A hybrid stepper motor has a rotor of four cores, each 13 mm long, stacked from this sheet with axially magnetised rings 2.5 mm thick between cores 1 and 2 and cores 3 and 4.

- The motor makes 200 steps a turn. Its stator has a bore of 48 mm and teeth 2.3 degrees wide.
- All errors together can move the rotor 0.08 mm off centre, and it must not touch.
- Across each ring, the teeth of the two cores must stand half a tooth pitch apart.
- The shaft's seat is 15 mm in diameter, with one keyway 3 mm wide whose floor is 6.2 mm from the axis.
- Peak torque of the whole rotor: 6.8 N m.
- Field at up to 500 Hz.

The motor line takes 1.04 million sheets a year.

Two hundred steps with two phases mean 50 teeth, 7.2 degrees apart. They are 2.3 degrees wide like the stator's, which is 0.96 mm at the rim, with round-bottomed gaps between. The diameter is 47.82 mm. That leaves 0.09 mm a side, just over the 0.08 of possible error, and the bonded pack is ground to reach it.

The half-pitch shift could take two dies, or two keyways. Instead, the tab in the bore stands 1.8 degrees, a quarter pitch, off a tooth. Turned over, the same sheet has its teeth 3.6 degrees further on, so one progressive die and one keyway do.

The tab is 2.9 mm wide and reaches in to 6.4 mm, clear of the keyway's floor by 0.2. Its 0.05 mm of play a side would let a sheet turn 0.4 degrees either way, so a comb in the tooth gaps holds the teeth in line while the adhesive cures. At 6.8 N m it presses on the keyway's side with about 980 N over 52 mm × 0.65 mm, or 29 MPa, even without any bond. The bore of 15.04 leaves a film's width for adhesive. Electrical steel of 0.5 mm limits the losses at 500 Hz.

The model, in build123d:

```python
"""Rotor lamination."""

import math
from build123d import *

SHEET = 0.5
BORE_D = 48
AIR_GAP = 0.09
ROTOR_D = BORE_D - 2 * AIR_GAP
ROTOR_TEETH = 50
ROTOR_TOOTH = 2.3  # degrees
ROTOR_BORE = 15.04
TAB_W, TAB_R = 2.9, 6.4


def polar(radius, angle):
    return radius * math.cos(math.radians(angle)), radius * math.sin(math.radians(angle))


def turned(points, angle):
    """Corners (x, y) or (x, y, radius), turned about the axis."""
    c, s = polar(1, angle)
    return [(x * c - y * s, x * s + y * c, *rest) for x, y, *rest in points]


def outline(points):
    """A face through corners (x, y) or (x, y, radius)."""
    area = sum(a[0] * b[1] - b[0] * a[1] for a, b in zip(points, points[1:] + points[:1]))
    with BuildSketch() as sketch:
        Polygon(*[p[:2] for p in points[:: 1 if area > 0 else -1]], align=None)
        for radius in sorted({p[2] for p in points if len(p) > 2}):
            corners = sketch.vertices()
            fillet([corners.sort_by_distance(p[:2])[0] for p in points if p[2:] == (radius,)], radius)
    return sketch.face()


def box_corners(x0, x1, y0, y1, *radius):
    return [(x0, y0, *radius), (x1, y0, *radius), (x1, y1, *radius), (x0, y1, *radius)]


def gap_corners(radius, angle, depth):
    """The punch for the gap between two teeth, so many degrees wide at the radius: a vee with a round root."""
    x, y = polar(radius, angle / 2)
    past = 0.2
    return [(x - past * depth, -y * (1 + past)), (x + depth, 0, 0.45), (x - past * depth, y * (1 + past))]


ROTOR_GAPS = [turned(gap_corners(ROTOR_D / 2, 360 / ROTOR_TEETH - ROTOR_TOOTH, -2.4), 90 + (k + 0.25) * 360 / ROTOR_TEETH) for k in range(ROTOR_TEETH)]

gaps = [outline(gap) for gap in ROTOR_GAPS]
with BuildPart() as sheet:
    with BuildSketch():
        Circle(ROTOR_D / 2)
        add(gaps, mode=Mode.SUBTRACT)
        Circle(ROTOR_BORE / 2, mode=Mode.SUBTRACT)
        add(outline(box_corners(-TAB_W / 2, TAB_W / 2, TAB_R, ROTOR_BORE, 0.3)))
    extrude(amount=SHEET / 2, both=True)

result = sheet.part
```
